A robot's 10 mm safety rope must run through its body without touching hoses, wires or the battery, and a fitter must be able to push a fresh rope end through. From the robot's centre on the glass (x across, y up, z out), the rope leaves its lock at (104, 448, 131), heading down, and must come out at about (156, -564, 125), clear of a washing head that lifts below it. In between it stays under a deck whose underside is at z 127, and at y -300 it passes between a tank cradle at x 165.5 and a flange at x 181. A slot in the 3 mm deck, 20 mm wide at x 104 and running from the lock down to y 342, lets the tube dip through. Three P-clips, 19 mm across, hold the tube up against the deck, and a plastic bush with a round lip and an 11 mm bore goes on each end. The rope below weighs up to 130 N and slides through at 0.2 m/s, wet and gritty; 150 robots a year.

The gap at the tank is 15.5 mm, so the tube is 14 mm outside. A 1 mm wall leaves a 12 mm bore, 2 mm more than the rope.

Each bend adds friction and makes pushing harder. I get through with five gentle bends, 61 degrees in all, and the rope turns another 10 degrees over the lip at the tip, where it falls plumb again; at a friction of 0.2 these 71 degrees take e^0.25 - 1 = 28 % of the rope's pull, or 37 N. All have a 100 mm radius, so one bending tool does the whole tube.

Stainless 304 stands the grit inside; the outside is powder-coated. The run dips under the deck, swings out to x 173 to pass the tank, and its last leg rises away from the glass, which holds the rope over the lifted head.

The part in CadQuery (millimetres):

```python
"""Rope tube. Seamless, with a drawn bore. It leads the safety rope's pushed end through the robot, and keeps the running rope off hoses and wires.."""

import math
import cadquery as cq

DECK_TOP, DECK_T = 130, 3
DECK_UNDER = DECK_TOP - DECK_T
ROPE_Z = 131
LOCK_Y = 473
LOCK_SIZE = (44, 50)
SAFETY_X = 104
ROPE_TUBE_D = 14
ROPE_TUBE_WALL = 1
ROPE_TUBE_BEND = 100
ROPE_TUBE_X = 173
P_CLIP_D = 19
ROPE_TUBE_Z = DECK_UNDER - P_CLIP_D / 2
ROPE_TUBE = [(SAFETY_X, LOCK_Y - LOCK_SIZE[1] / 2 - 6, ROPE_Z), (SAFETY_X, 408, ROPE_Z), (SAFETY_X, 338, ROPE_TUBE_Z), (ROPE_TUBE_X, -50, ROPE_TUBE_Z), (ROPE_TUBE_X, -430, ROPE_TUBE_Z),
             (156, -522, ROPE_TUBE_Z), (156, -564, 125)]  # its tip holds the rope over the lifted lower hood


def corner_points(corners, radius):
    """Points and directions along a line whose corners are rounded."""
    places = [cq.Vector(*c) for c in corners]
    ways = [(b - a).normalized() for a, b in zip(places, places[1:])]
    run = [(places[0], ways[0])]
    for at, before, after in zip(places[1:], ways, ways[1:]):
        lead = radius * math.tan(before.getAngle(after) / 2)
        run += [(at - before * lead, before), (at + after * lead, after)]
    return run + [(places[-1], ways[-1])]


run = corner_points(ROPE_TUBE, ROPE_TUBE_BEND)
edges = []
for k, ((start, along), (end, _)) in enumerate(zip(run, run[1:])):
    if k % 2:
        edges.append(cq.Edge.makeTangentArc(start, along, end))
    else:
        edges.append(cq.Edge.makeLine(start, end))
path = cq.Wire.assembleEdges(edges)

result = (
    cq.Workplane("XZ", origin=ROPE_TUBE[0])
    .circle(ROPE_TUBE_D / 2)
    .circle(ROPE_TUBE_D / 2 - ROPE_TUBE_WALL)
    .sweep(path, transition="transformed")
)
```
